Wheel rim for a 1/5-scale camera car, 600 a year. Distances run outboard from the steering axis; radii are from the axle.
- Drive: 24 mm hexagon from 52 to 62 mm, on a 12 mm axle. A 26 mm flange nut needs the hub's outer face at 65.5.
- Tyre: beads 5.4 mm thick, seated at radius 60.4, with outer faces at 0.5 and 86.5. Beyond radius 63 each bead thins to a 3.4 mm neck, which leaves a lip on both faces.
- Clamp rings, one a side: 129 mm outside, 106 inside, ten 2.2 mm tapping screws on a 57.5 mm radius.
- Suspension parts inside reach radius 51 near the inner end.
- Loads: 6 N m; 200 N up; 180 N sideways at the road, radius 85.
- Light; tyres changed without glue.

At 600 a year a mould pays, and PA6 is light and takes knocks without staying bent. The barrel is 53 mm in radius inside, 2 mm clear of the suspension, and about 1.4 mm thick at its inner end.

The tyre is held by shape. Each bead sits on a thin wall at radius 60.4, and a 1.2 mm rib on the flange hooks behind its lip. The ring brings a like rib from outside. Between them 3.0 mm is left for a 3.4 mm neck, so it is squeezed by 0.4.

Five spokes, 2.4 mm thick, slope from the hub out to the barrel. Two 1.3 mm ribs behind each stiffen them against side loads without thick spots that would sink. The hexagon's pocket is 24.2 mm wide and about 9 deep, under 3.5 mm of hub.

Ten 5 mm bosses a side take the screws. The well between the flanges is an undercut, so two slides form it; everything else draws along the axle.

CAD program (CadQuery, mm):

```python
"""Rim."""

import math
import cadquery as cq

HEX_AF = 24
HEX_FROM = 52
HEX_TO = 62
WHEEL_THREAD = 12
TYRE_MID = 41.5
RING_R = (53, 64.5)
RING_SCREW_R = 57.5
RING_SCREWS = 10
RING_PILOT = 1.7
RING_PILOT_L = 5.2
RING_BOSS_D = 5
RIM_R, RIM_REACH, RIM_FLANGE_T, RIM_DRAFT = 54.4, (41, 45), 2, 0.65  # the rim's ends, from the tyre's middle
BEAD_R = (60.4, 63)
BEAD_T = 5.4
BEAD_LIP = 1.2
BEAD_SEAT, RIB_SLOPE = (1.2, 2.4), 0.1  # the wall on which the bead sits, and the draft of each side of wall and ribs
SPOKES, SPOKE_T, SPOKE_Z = 5, 2.4, (55, 70)
RIB_APART, RIB_T, RIB_Z, RIB_DRAFT = 12, 1.3, (43, 54), 0.6  # two ribs behind each spoke, from a skirt on the hub to the barrel
RIM_HUB_R, RIM_HUB_T = 16.5, 3.5


def section(points):
    """The half section of a round piece, as corners (radius, z); a third number rounds the corner (not the first one)."""
    profile = cq.Workplane("XZ").moveTo(*points[0])
    for before, point, after in zip(points, points[1:], [*points[2:], points[0]]):
        if len(point) == 2:
            profile = profile.lineTo(*point)
            continue
        at, size = cq.Vector(*point[:2]), point[2]
        back, on = (cq.Vector(*before[:2]) - at).normalized(), (cq.Vector(*after[:2]) - at).normalized()
        half = back.getAngle(on) / 2
        cut = size / math.tan(half)
        start, end = at + back * cut, at + on * cut
        crest = at + (back + on).normalized() * (size / math.sin(half) - size)
        profile = profile.lineTo(start.x, start.y).threePointArc((crest.x, crest.y), (end.x, end.y))
    return profile.close()


def polar(radius, angle, about=(0, 0)):
    return about[0] + radius * math.cos(math.radians(angle)), about[1] + radius * math.sin(math.radians(angle))


RIM_ENDS = (TYRE_MID - RIM_REACH[0], TYRE_MID + RIM_REACH[1])


def bead_flange(end, inward):
    """Corners from the rim's end, through the bead's groove and over its rib, to the well."""
    (seat, rib), (wall, height), outside = BEAD_R, BEAD_SEAT, RING_R[1]
    corners = [(RIM_R, 0), (RIM_R, BEAD_T), (seat - wall, BEAD_T), (seat - wall + RIB_SLOPE, BEAD_T - height), (seat - RIB_SLOPE, BEAD_T - height), (seat, BEAD_T),
               (rib, BEAD_T), (rib + RIB_SLOPE, BEAD_T - BEAD_LIP), (outside - RIB_SLOPE, BEAD_T - BEAD_LIP), (outside, BEAD_T), (outside, BEAD_T + RIM_FLANGE_T - 0.3), (RIM_R, BEAD_T + RIM_FLANGE_T, 1)]
    return [(r, end + inward * depth, *rest) for r, depth, *rest in corners]


def spoke_ribs():
    (hub_z, spoke_z), first, last = SPOKE_Z, RIM_HUB_R - 1, RING_R[0] + 0.5
    root = RIB_T / 2 + (spoke_z - RIB_Z[0]) * math.tan(math.radians(RIB_DRAFT))
    y = RIB_APART / 2
    ribs = (
        cq.Workplane("YZ")
        .polyline([(y - RIB_T / 2, RIB_Z[0]), (y + RIB_T / 2, RIB_Z[0]), (y + root, spoke_z + 1), (y - root, spoke_z + 1)])
        .close()
        .extrude(last)
        .mirror("XZ", union=True)
    )
    bounds = section([(first, RIB_Z[0]), (RIM_HUB_R, RIB_Z[0]), (last, RIB_Z[1]), (last, spoke_z + 1), (first, hub_z + 1)])
    return ribs.intersect(bounds.revolve(360, (0, 0, 0), (0, 1, 0)))


def spoke_window(height):
    edge = RING_R[0] - RIM_DRAFT - 0.8
    tips = [polar(edge, a) for a in (-25, 0, 25)]
    nose = [polar(6, a, (37, 0)) for a in (128, 180, 232)]
    return (
        cq.Workplane("XY")
        .moveTo(*tips[0])
        .threePointArc(tips[1], tips[2])
        .lineTo(*nose[0])
        .threePointArc(nose[1], nose[2])
        .close()
        .extrude(height)
        .edges("|Z")
        .edges(">X")
        .fillet(2.5)
    )


(low, high), inside, (hub_z, spoke_z) = RIM_ENDS, RING_R[0], SPOKE_Z
waist, hub_top, corner = inside - RIM_DRAFT, HEX_TO + RIM_HUB_T, (HEX_AF + 0.2) / math.sqrt(3)
rim = section([(inside, low), *bead_flange(low, 1), *bead_flange(high, -1)[::-1], (waist + 0.3, high),
               (waist, spoke_z + SPOKE_T, 0.7), (RIM_HUB_R, hub_z + SPOKE_T, 1), (RIM_HUB_R - 0.3, hub_top, 1.5), (WHEEL_THREAD / 2 + 0.25, hub_top), (WHEEL_THREAD / 2 + 0.1, HEX_FROM + 1),
               (RIM_HUB_R - 1.9, HEX_FROM + 1), (RIM_HUB_R - 1.7, RIB_Z[0]), (RIM_HUB_R - 0.2, RIB_Z[0]), (RIM_HUB_R, hub_z, 1), (waist, spoke_z, 0.5)]).revolve(360, (0, 0, 0), (0, 1, 0))

ribs = spoke_ribs()
for k in range(SPOKES):
    rim = rim.union(ribs.rotate((0, 0, 0), (0, 0, 1), 360 * (k + 0.5) / SPOKES))

# the nut's socket, wider at its mouth
mouth = corner + (HEX_TO - HEX_FROM) * math.tan(math.radians(0.6)) / math.cos(math.radians(30))
socket = (
    cq.Workplane("XY", origin=(0, 0, HEX_FROM))
    .polygon(6, 2 * mouth)
    .workplane(offset=HEX_TO - HEX_FROM)
    .polygon(6, 2 * corner)
    .loft()
)
rim = rim.cut(socket)

window = spoke_window(spoke_z + SPOKE_T + 1)
for k in range(SPOKES):
    rim = rim.cut(window.rotate((0, 0, 0), (0, 0, 1), 360 * k / SPOKES))

# screw bosses, each with a web to the barrel
web = RING_SCREW_R - RIM_R + 0.5
for z in (low, high - BEAD_T):
    plane = cq.Workplane("XY", origin=(0, 0, z))
    bosses = plane.polarArray(RING_SCREW_R, 0, 360, RING_SCREWS).circle(RING_BOSS_D / 2).extrude(BEAD_T)
    webs = (
        cq.Workplane("XY", origin=(0, 0, z))
        .polarArray(RING_SCREW_R - web / 2, 0, 360, RING_SCREWS)
        .rect(web, RING_BOSS_D / 2)
        .extrude(BEAD_T)
    )
    rim = rim.union(bosses).union(webs)

for z in (low, high):
    pilots = (
        cq.Workplane("XY", origin=(0, 0, z))
        .polarArray(RING_SCREW_R, 0, 360, RING_SCREWS)
        .circle(RING_PILOT / 2)
        .extrude(RING_PILOT_L, both=True)
    )
    rim = rim.cut(pilots)

result = rim
```
